An air stepper motor for MRI use has a body that needs its second half: a cover that carries bearings. Heights run from the motor's mid-plane, angles from its first cylinder.

- Body: 85 mm round with flats 40.5 mm out at 0, 120 and 240°. Joint face at 13. Its pocket is 56.4 mm round with three lobes of 10.4 mm radius, centred 30 mm out at 60, 180 and 300°, blended with 12 mm.
- Three crank bearings, 13 x 7 x 4, on the lobes' centres, from height 6.5 up, in line with those in the body.
- A row of 2.45 mm balls on a 34.4 mm circle at height 6.4, thrust 270 N.
- A guide bushing, 44 mm across, from 11.2 to 22.5, with a flange 48 x 2.5 on top. It takes 0.7 N·m. A 3.2 mm hole in its side, at height 17.5 and 60°, takes the tip of an M3 set screw.
- A 30 mm screw passes through.
- Six M4 screws on 75 mm, at 35, 85, 155, 205, 275 and 325°. Motor face at 15.
- Light paths at x −36.3, y ±6.3, and 39.5 mm out at 166 and 194°.
- Twelve a year, no metal.

The cranks bind if their two ends are out of line, so alignment leads the design. A spigot fills the body's three-lobed pocket with 0.02 mm of play a side. It sets both position and angle, with no dowels. The cap does go on in three ways, 120° apart; the right one has its light holes over those of the body.

I mill the cap from PPSU. Spigot, crank seats and ball race are cut in one set-up, so they share one centre; the boss comes from the other side.

Each bearing seat ends on a shoulder with an 11.5 mm relief, so that only the outer ring touches. The race is a 2.5 mm groove in the spigot's face.

The rim is 2 mm thick, between joint and motor face. The thrust pulls on the six screws with 45 N each, about 5 MPa in nylon.

A 60 mm boss holds the bushing and leaves 8 mm of wall. An M3 set screw through it stops the bushing from turning: 0.7 N·m at 22 mm radius is 32 N. The light paths are plain drilled holes.

The part in CadQuery (millimetres):

```python
"""Motor cap. Its three-lobed spigot sets the crank seats in line with the body's."""

import math
import cadquery as cq

CLEAR = {3: 3.4, 4: 4.5, 5: 5.5, 6: 6.6}  # ISO 273, medium
LEAD_IN = 0.4
PRESS = 0.04
GRUB_D = 3
MOTOR_D, MOTOR_W, FLAT_R = 85, 30, 40.5
CAP_T = 2
ROOM = 6.5
BOSS_Z = 22.5
CAP_BOSS_D = 60
CRANKS = (60, 180, 300)
CRANK_R = 30
THROW = 1
BOLT_R, BOLT_ANGLES = 37.5, (35, 85, 155, 205, 275, 325)
POCKET_R, POCKET_LOBE_R, POCKET_BLEND = 28.2, 10.4, 12
BEARING_D = 13
BEARING_W = 4
BEARING_RELIEF = 11.5
LOBE_R = 9
RACE_R = 17.2
RACE_Z = 6.4
RACE_GROOVE = 2.5
SCREW_D = 30
GUIDE_D = 44
GUIDE_Z = 11
GUIDE_FLANGE_D = 48
GUIDE_FLANGE_T = 2.5
GUIDE_LOCK_Z = 17.5
GUIDE_LOCK_ANGLE = 60
BEAM_D = 1.5
RETURN_D = 2
RETURN_R = 39.5
RETURN_ANGLE = 14
BEAM_R = math.sqrt(LOBE_R**2 - THROW**2) * math.sqrt(0.5)
BEAMS = [(-CRANK_R - BEAM_R, side * BEAM_R) for side in (1, -1)]


def polar(radius, angle):
    return radius * math.cos(math.radians(angle)), radius * math.sin(math.radians(angle))


CRANK_AXES = [polar(CRANK_R, a) for a in CRANKS]
BOLTS = [polar(BOLT_R, a) for a in BOLT_ANGLES]
RETURNS = [polar(RETURN_R, 180 - side * RETURN_ANGLE) for side in (1, -1)]
SPLIT_Z = MOTOR_W / 2 - CAP_T


def motor_plate():
    plane = cq.Workplane("XY", origin=(0, 0, SPLIT_Z))
    sides = plane.polarArray(FLAT_R + 5, 0, 360, 3).rect(10, MOTOR_D / 2).extrude(CAP_T)
    return plane.circle(MOTOR_D / 2).extrude(CAP_T).cut(sides)


def spigot(play):
    """The three-lobed spigot, with a lead-in on its free end."""

    def in_corner(edge):
        c = edge.Center()
        return math.hypot(c.x, c.y) < POCKET_R - play + 0.01 and min(math.dist((c.x, c.y), a) for a in CRANK_AXES) < POCKET_LOBE_R + 0.1

    height = SPLIT_Z - ROOM
    lobes = cq.Workplane("XY", origin=(0, 0, ROOM)).pushPoints(CRANK_AXES).circle(POCKET_LOBE_R - play).extrude(height)
    return (
        cq.Workplane("XY", origin=(0, 0, ROOM))
        .circle(POCKET_R - play)
        .extrude(height)
        .union(lobes)
        .edges("|Z")
        .filter(in_corner)
        .fillet(POCKET_BLEND + play)
        .faces("<Z")
        .edges()
        .chamfer(LEAD_IN)
    )


boss = (
    cq.Workplane("XY", origin=(0, 0, MOTOR_W / 2))
    .circle(CAP_BOSS_D / 2)
    .extrude(BOSS_Z - MOTOR_W / 2)
    .faces(">Z")
    .edges()
    .chamfer(LEAD_IN)
)
cap = motor_plate().union(spigot(0.02)).union(boss)

# guide seat with its lock
top = cq.Workplane("XY", origin=(0, 0, BOSS_Z))
lock = cq.Workplane(
    cq.Plane(
        origin=(*polar(CAP_BOSS_D / 2, GUIDE_LOCK_ANGLE), GUIDE_LOCK_Z),
        xDir=(0, 0, 1),
        normal=(*polar(1, GUIDE_LOCK_ANGLE), 0),
    )
)
cap = (
    cap.copyWorkplane(top)
    .cboreHole(SCREW_D + 1, GUIDE_D, BOSS_Z - GUIDE_Z)
    .copyWorkplane(top)
    .hole(GUIDE_FLANGE_D + 0.2, GUIDE_FLANGE_T)
    .copyWorkplane(lock)
    .hole(GRUB_D, (CAP_BOSS_D - GUIDE_D) / 2 + 1)
)

# ball race
race = (
    cq.Workplane("XZ", origin=(0, 0, RACE_Z))
    .moveTo(RACE_R, 0)
    .circle(RACE_GROOVE / 2)
    .revolve(360, (0, 0, 0), (0, 1, 0))
)
cap = cap.cut(race)

# crank seats
underside = cq.Workplane(cq.Plane(origin=(0, 0, ROOM), xDir=(1, 0, 0), normal=(0, 0, -1)))
cap = (
    cap.copyWorkplane(underside)
    .pushPoints([(x, -y) for x, y in CRANK_AXES])
    .cboreHole(BEARING_RELIEF, BEARING_D - PRESS, BEARING_W + 0.1, BEARING_W + 0.6)
)

# screw and fibre holes
for points, diameter in ((BOLTS, CLEAR[4]), (BEAMS, BEAM_D), (RETURNS, RETURN_D)):
    cap = (
        cap.copyWorkplane(cq.Workplane("XY", origin=(0, 0, MOTOR_W / 2)))
        .pushPoints(points)
        .hole(diameter, MOTOR_W)
    )

result = cap
```
